The base holds the tilting drum of a dividing head on a milling table, in wet swarf, and 400 are needed a year. Measured from the spindle's plane, which stands over the middle of a 16 mm T-slot, the 140 mm drum has its clamping face 43 mm to the left, with an 89.92 × 6 mm spigot, and its free end 58 mm to the right; its axis must lie 90 to 120 mm above the table, and the spindle's tail sweeps 79 mm around that axis. Two 10 mm clamp bolts, 55 mm from the axis at 35° and 215° upward from the nose, reach 33 mm beyond the face, carry 20 × 2 mm washers and 12 mm nuts and pull 22.5 kN each, the nose takes 1,000 N in any direction 102 mm from the axis, and M12 bolts and two 16 mm keys with M5 screws fix the base to the table. The nose tilts from 10° below level to 100° above it, and when it is level, the zero of the degree scale on the drum's rim, next to the clamping face, stands 130° upward from it.

The base has to be stiff, damp chatter and keep spigot, face and drum support on one axis. Grey cast iron suits that. It is sand cast, parted through the middle with 1° of draft, then milled and painted.

The axis lies 100 mm up. The tail then comes down to 21 mm and clears the 17 mm foot by 4 mm.

One round upright takes the clamping. It is 19.5 mm thick under the washers, which leaves 33 - 19.5 - 2 = 11.5 mm of bolt in each nut. With the spindle upright, 1,000 N at the nose bends the leg with 185 N m above the foot. Over a section of about 100 × 20 mm that is 185,000/6,667 = 28 MPa.

A 26 mm wide cradle of 70.04 mm radius supports the drum's free end and leaves everything above it open. The spigot's recess is 90 mm wide and 7 mm deep, so the flat face seats first. Open-ended 13 mm slots take the table bolts, and a 16 mm groove takes the keys.

The model, in build123d:

```python
"""Base."""

from math import acos, atan2, cos, hypot, radians, sin, tan
from build123d import *

CENTRE_H = 100
DRAFT = 1
FOOT_W, FOOT_L, FOOT_T, FOOT_CORNER, FOOT_EDGE = 141, 146, 17, 15, 5
CAST_R, STOCK = 3, 3.5
LEG_W = 100
CHEEK_R, CHEEK_X, RIM_X, LEG_X, FACE_Z = 66, -65, -54.5, -44, 38
CRADLE_X, CRADLE_W, CRADLE_L, CRADLE_H = 47, 26, 96, 36
BOLT_SLOT_W, BOLT_SLOT_Y, BOLT_SLOT_ROUND = 13, 58, 4  # for M12 table bolts
SEAT_W, SEAT_Z = 26, 14
ZERO_AT = 130
LINES_AT, LINE_DEPTH, LINE_ANGLE = (0, ZERO_AT), 0.3, 60
KEY_W = 16
KEY_SUNK = 4
KEY_Y = 36
KEY_SCREW_D = 5
DRUM_R = 70
FACE_X = -43
SPIGOT_D = 90
RECESS_H = 7
SWIVEL_PLAY = 0.08
CLAMP_R, CLAMP_AT, CLAMP_SEAT_X, CLAMP_SEAT_D = 55, (35, 215), -62.5, 21
NECK_W = 11


def radial(angle, r, x=0, y=0, z=0):
    """A place at radius r about an axis along x; its Z points outward."""
    return Pos(x, y, z) * Rot(90 - angle, 0, 0) * Pos(0, 0, r)


def vee(length):
    """An engraved line along x, to each side of the origin, which lies on its floor."""
    with BuildPart() as line:
        with BuildSketch(Plane.YZ):
            Polygon((0, 0), (tan(radians(LINE_ANGLE / 2)), 1), (-tan(radians(LINE_ANGLE / 2)), 1), align=None)
        extrude(amount=length, both=True)
    return line.part


def tangent(r):
    """Where the cheek's leg meets a circle of radius r, as (y, z)."""
    a = atan2(FOOT_T - CENTRE_H, LEG_W / 2) + acos(r / hypot(LEG_W / 2, CENTRE_H - FOOT_T))
    return r * cos(a), CENTRE_H + r * sin(a)


def drafted(x0, x1, z0, z1):
    """A block behind the parting at y = 0, which it draws from."""
    with BuildPart() as block:
        with Locations((x0, 0, z0)):
            Box(x1 - x0, FOOT_L / 2, z1 - z0, align=Align.MIN)
        draft(block.faces().filter_by(Axis.Y, reverse=True), Plane.ZX, DRAFT)
    return block.part


def cheek_layer(r, within, stock=0):
    """One layer of the upright: a circle on a tapering leg that flares into the foot."""
    y, z = tangent(r)
    root = FOOT_T - 2
    with BuildPart() as layer:
        with BuildSketch(Plane.YZ) as outline:
            with BuildLine():
                Polyline((y, z), (LEG_W / 2, root), (LEG_W / 2 + 9, root), (LEG_W / 2 + 9, 5), (0, 5))
                mirror(about=Plane.YZ)
                ThreePointArc((y, z), (0, CENTRE_H + r), (-y, z))
            make_face()
            fillet([v for v in outline.vertices() if abs(abs(v.X) - LEG_W / 2) < 0.01], 2 * CAST_R)
            if stock:
                with Locations((0, CENTRE_H)):
                    Circle(r + stock)
        extrude(amount=-FOOT_W / 2)
        add(within, mode=Mode.INTERSECT)
    return layer.part


def base_casting(rim_stock=0):
    """Foot, upright and cradle as cast, with stock under the foot and on the swivel face."""
    top = 2 * CENTRE_H
    with BuildPart() as cheek:
        add(cheek_layer(CHEEK_R, drafted(CHEEK_X, LEG_X - 3, 0, top)))
        fillet([e for e in cheek.faces().sort_by(Axis.X)[0].edges() if e.center().Y > 1 and e.center().Z > 6], CAST_R)
    with BuildPart() as cradle:
        add(drafted(CRADLE_X - CRADLE_W / 2, CRADLE_X + CRADLE_W / 2, 0, CRADLE_H))
        Box(FOOT_W, CRADLE_L, top, mode=Mode.INTERSECT)
        fillet([e for e in cradle.edges() if e.center().Y > 1 and e.center().Z > 6], CAST_R / 2)
    with BuildPart() as inner:
        add([drafted(RIM_X, LEG_X, 0, top), drafted(LEG_X - 3, LEG_X + 8, 0, FOOT_T)])
        fillet(inner.edges().sort_by_distance((LEG_X, FOOT_L / 4, FOOT_T))[0], CAST_R)
        add(drafted(LEG_X - 3, FACE_X + STOCK, FACE_Z, top))
    with BuildPart() as casting:
        add(drafted(-FOOT_W / 2, FOOT_W / 2, -STOCK, FOOT_T))
        fillet([e for e in casting.edges() if e.center().Y > FOOT_L / 2 - 1 and abs(e.center().X) > 1], FOOT_CORNER)
        fillet([e for e in casting.edges() if e.center().Z > FOOT_T - 2 and e.center().Y > 1], FOOT_EDGE)
        add(cradle.part)
        fillet([e for e in casting.edges(Select.NEW) if e.center().Z < FOOT_T + 1], CAST_R)
        add(cheek.part)
        add(cheek_layer(DRUM_R, inner.part, rim_stock))
        mirror(about=Plane.XZ)
    return casting.part


axis = Plane.YZ.shift_origin((0, 0, CENTRE_H))
with BuildPart() as base:
    add(base_casting())
    split(bisect_by=Plane.XY)
    # swivel face, recess for the drum's spigot, and cradle
    with Locations((FACE_X, 0, FACE_Z - 1)):
        Box(2 * STOCK, FOOT_L, 2 * CENTRE_H, align=(Align.MIN, Align.CENTER, Align.MIN), mode=Mode.SUBTRACT)
    with BuildSketch(axis.offset(FACE_X)):
        Circle(SPIGOT_D / 2)
    extrude(amount=-RECESS_H, mode=Mode.SUBTRACT)
    with BuildSketch(axis):
        Circle(DRUM_R + SWIVEL_PLAY / 2)
    extrude(amount=FOOT_W / 2, mode=Mode.SUBTRACT)
    # clamp bolts
    with Locations(*[radial(a, CLAMP_R, CLAMP_SEAT_X - 2, z=CENTRE_H) * Rot(0, -90, 0) for a in CLAMP_AT]):
        CounterBoreHole(NECK_W / 2, CLAMP_SEAT_D / 2, 2, 30)
    # zero line and centre-height line
    with Locations(*[radial(a, DRUM_R - LINE_DEPTH, FACE_X, z=CENTRE_H) for a in LINES_AT]):
        add(vee(FACE_X - RIM_X + 1), mode=Mode.SUBTRACT)
    # table bolt slots with their seats
    for width, z in ((BOLT_SLOT_W, 0), (SEAT_W, SEAT_Z)):
        with BuildSketch(Plane.XY.offset(z)), GridLocations(0, 2 * BOLT_SLOT_Y + 30, 1, 2):
            SlotCenterToCenter(30, width, rotation=90)
        extrude(amount=FOOT_T - z + 1, mode=Mode.SUBTRACT)
    with BuildSketch(), PolarLocations(FOOT_L / 2 - BOLT_SLOT_ROUND, 2, 90):
        Rectangle(BOLT_SLOT_ROUND + 1, BOLT_SLOT_W + 2 * BOLT_SLOT_ROUND, align=(Align.MIN, Align.CENTER))
        with GridLocations(0, BOLT_SLOT_W + 2 * BOLT_SLOT_ROUND, 1, 2):
            Circle(BOLT_SLOT_ROUND, mode=Mode.SUBTRACT)
    extrude(amount=FOOT_T, mode=Mode.SUBTRACT)
    # key groove and its screws
    Box(KEY_W, FOOT_L, 2 * KEY_SUNK, mode=Mode.SUBTRACT)
    with GridLocations(0, 2 * KEY_Y, 1, 2):
        Cylinder(KEY_SCREW_D / 2, 2 * FOOT_T, mode=Mode.SUBTRACT)

result = base.part
```
